Under its steel cover's top, a screw feeder needs a frame that carries the shut lid, stiffens the opening and holds both end panels. With x from the middle, y from the front panel's back and z from the cover top's underside, the cover is 247 mm wide inside, and the lid is 177 mm wide from y 31.5 and turns down from y 426; the front panel has M4 studs with 5.5 mm flanges at x ±45, z −15.5, onto which the cover is lowered, and the rear panel, at y 431.5, has 5.5 mm holes at x ±105.5, z −12.5. A 29 N magnetic catch seats at y 42.5 with M3 screws at x ±12, z −10.2; a lid rib passes down with its outer face at x −75.5, beside a finger guard ending at x −71.5, z −8.5, and no 12 mm finger may enter that gap; 400 a year, indoors.

The frame has to support a lid on three sides and leave the rear open for the lid's flange. It is therefore a U in plan, laser-cut and bent from 2 mm DC01, which welds to the steel cover.

- **Sides:** each is a channel, with a 10 mm rim inside and a 21 mm rim outside. Flat strips would give the open-ended top little stiffness.
- **Lid seat:** the lid rests on 7 mm of flat beyond the rims' bends.
- **Switch gap:** the inner rim stands at x −77.5. That is 2 mm off the rib and leaves 6 mm to the finger guard.
- **Front:** a 10 mm lip backs the panel. Two forks with 6 mm slots, open below, drop over the studs' 5.5 mm flanges.
- **Rear:** two 21 mm tabs have 5.4 mm holes for pressed-in M4 nuts.
- **Catch:** the front rim deepens to 17.5 mm over 38 mm.

The part in FreeCAD (millimetres):

```python
"""Lid ledge. Its top face is z = 0, and the front panel's back is y = 16.5. Folded rims make a channel of each side; two forks drop over the front panel's studs, and two tabs take the rear panel's screws."""

import FreeCAD as App
import Part
from FreeCAD import Vector
import math

UP = Vector(0, 0, 1)
RIGHT = Vector(1, 0, 0)
BACK = Vector(0, 1, 0)
SIDES = (-1, 1)
CLINCH = {3: (4.2, 6.3, 1.5), 4: (5.4, 7.9, 2)}  # shank, body, height
CORNER_R = 3  # on sheet corners that a hand meets
LENGTH = 450
HEIGHT = 200
BASE_Z = 75
SHEET = 1.5
TOP = BASE_Z + HEIGHT
PANEL_Y = 15
REAR_T = 2
PANEL_IN, REAR_IN, ROOF = PANEL_Y + SHEET, LENGTH - REAR_T, TOP - SHEET
LID_W = 177
LID_Y = 48
LID_R = 8
LEDGE_W, LEDGE_T, LEDGE_IN, LEDGE_END, LEDGE_LIP, LEDGE_TAB = 232, 2, 6, 434, 10, 21
LEDGE_RIM, LEDGE_CORNER = 5, 14  # how far a folded rim stands beyond its edge, and ends short of the corners
LEDGE_SCREWS = [(s * (LEDGE_W - LEDGE_TAB) / 2, 261) for s in SIDES]
PANEL_STUDS, STUD_SLOT = [(s * 45, 258) for s in SIDES], 6  # they hold the front panel's top to the ledge
STRIKE_T = 3
CATCH_SIZE = 13
CATCH_HOLES = 24
CATCH_SLOT = 6.9
CATCH_GAP = 0.3
CATCH_TAB = 38
CATCH_Y, CATCH_Z = LID_Y + LEDGE_IN + LEDGE_RIM, ROOF - STRIKE_T - CATCH_GAP
CATCH_SCREWS = [(s * CATCH_HOLES / 2, CATCH_Z - CATCH_SLOT) for s in SIDES]


def drill(shape, points, d, depth):
    """Holes into the rear faces that the points stand on."""
    return shape.cut([Part.makeCylinder(d / 2, depth, p, -BACK) for p in points])


def rounded(box, r, way):
    """A box with its edges along way rounded."""
    edges = [e for e in box.Edges if abs(e.tangentAt(e.FirstParameter).dot(way)) > 0.99]
    return box.makeFillet(r, edges)


def folded(start, out, reach, drop, run, t=LEDGE_T):
    """A sheet that goes out from start, bends down and is as long as run; the inside radius is one thickness."""
    def point(a, depth):
        return start + out * a - UP * depth

    def bend(r):
        """The ends and the middle of a bend of radius r."""
        a, depth, m = reach - 2 * t, 2 * t, r * math.sqrt(0.5)
        return point(a, depth - r), point(a + m, depth - m), point(a + r, depth)

    top, outer, low = bend(2 * t)
    under, inner, back = bend(t)
    section = Part.Wire([
        Part.LineSegment(point(0, 0), top).toShape(),
        Part.Arc(top, outer, low).toShape(),
        Part.LineSegment(low, point(reach, drop)).toShape(),
        Part.LineSegment(point(reach, drop), point(reach - t, drop)).toShape(),
        Part.LineSegment(point(reach - t, drop), back).toShape(),
        Part.Arc(back, inner, under).toShape(),
        Part.LineSegment(under, point(0, t)).toShape(),
        Part.LineSegment(point(0, t), point(0, 0)).toShape(),
    ])
    return Part.Face(section).extrude(run)


half = LEDGE_W / 2
near, far = PANEL_IN + LEDGE_T / 2, REAR_IN - LEDGE_T / 2
side, sill = LID_W / 2 - LEDGE_IN, LID_Y + LEDGE_IN

# the plate, with its front and rear folded down
middle = (PANEL_IN + REAR_IN) / 2
start = Vector(-half, middle, 0)
ledge = folded(start, -BACK, middle - PANEL_IN, LEDGE_TAB, RIGHT * LEDGE_W)
ledge = ledge.fuse(folded(start, BACK, REAR_IN - middle, LEDGE_TAB, RIGHT * LEDGE_W)).removeSplitter()

# the front is a short lip, but for the slotted forks
front = near - LEDGE_T
waste = Part.makeBox(LEDGE_W, 2 * LEDGE_T, LEDGE_TAB, Vector(-half, front, -LEDGE_LIP - LEDGE_TAB))
slots = []
for x, height in PANEL_STUDS:
    stud = height - ROOF
    waste = waste.cut(Part.makeBox(LEDGE_TAB, 2 * LEDGE_T, 2 * LEDGE_TAB, Vector(x - LEDGE_TAB / 2, front, stud - 1.5 * LEDGE_TAB)))
    slots.append(Part.makeCylinder(STUD_SLOT / 2, 2 * LEDGE_T, Vector(x, front, stud), BACK))
    slots.append(Part.makeBox(STUD_SLOT, 2 * LEDGE_T, LEDGE_TAB, Vector(x - STUD_SLOT / 2, front, stud - LEDGE_TAB)))
ledge = ledge.cut([waste] + slots)

# the lid's opening, and the gap between the rear tabs
opening = Part.makeBox(2 * side, LENGTH, LEDGE_TAB, Vector(-side, sill, -LEDGE_TAB))
gap = Part.makeBox(LEDGE_W - 2 * LEDGE_TAB, LENGTH, LEDGE_TAB, Vector(LEDGE_TAB - half, LEDGE_END, -LEDGE_TAB))
ledge = ledge.cut([rounded(opening, LID_R, UP), rounded(gap, 3, UP)])

width = 2 * (side - LEDGE_CORNER)
front_rim = folded(Vector(-width / 2, sill, 0), BACK, LEDGE_RIM, LEDGE_LIP, RIGHT * width)
# carries the magnetic catch
tab = Part.makeBox(CATCH_TAB, LEDGE_T, CATCH_SIZE, Vector(-CATCH_TAB / 2, CATCH_Y - LEDGE_T, -LEDGE_LIP - 1 - CATCH_SIZE / 2))
ledge = ledge.multiFuse([front_rim, rounded(tab, CORNER_R, BACK)]).removeSplitter()
ledge = drill(ledge, [Vector(x, CATCH_Y, height - ROOF) for x, height in CATCH_SCREWS], CLINCH[3][0], LEDGE_T)

rims = []
for s in SIDES:
    run = BACK * (LEDGE_END - sill - 2 * LEDGE_CORNER)
    rims.append(folded(Vector(s * side, sill + LEDGE_CORNER, 0), RIGHT * -s, LEDGE_RIM, LEDGE_LIP, run))
    run = BACK * (far - near - 2 * LEDGE_CORNER)
    rims.append(folded(Vector(s * half, near + LEDGE_CORNER, 0), RIGHT * s, LEDGE_RIM, LEDGE_TAB, run))
ledge = ledge.multiFuse(rims).removeSplitter()
ledge = drill(ledge, [Vector(x, REAR_IN, height - ROOF) for x, height in LEDGE_SCREWS], CLINCH[4][0], LEDGE_T)

result = ledge.removeSplitter()
Part.show(result)
```
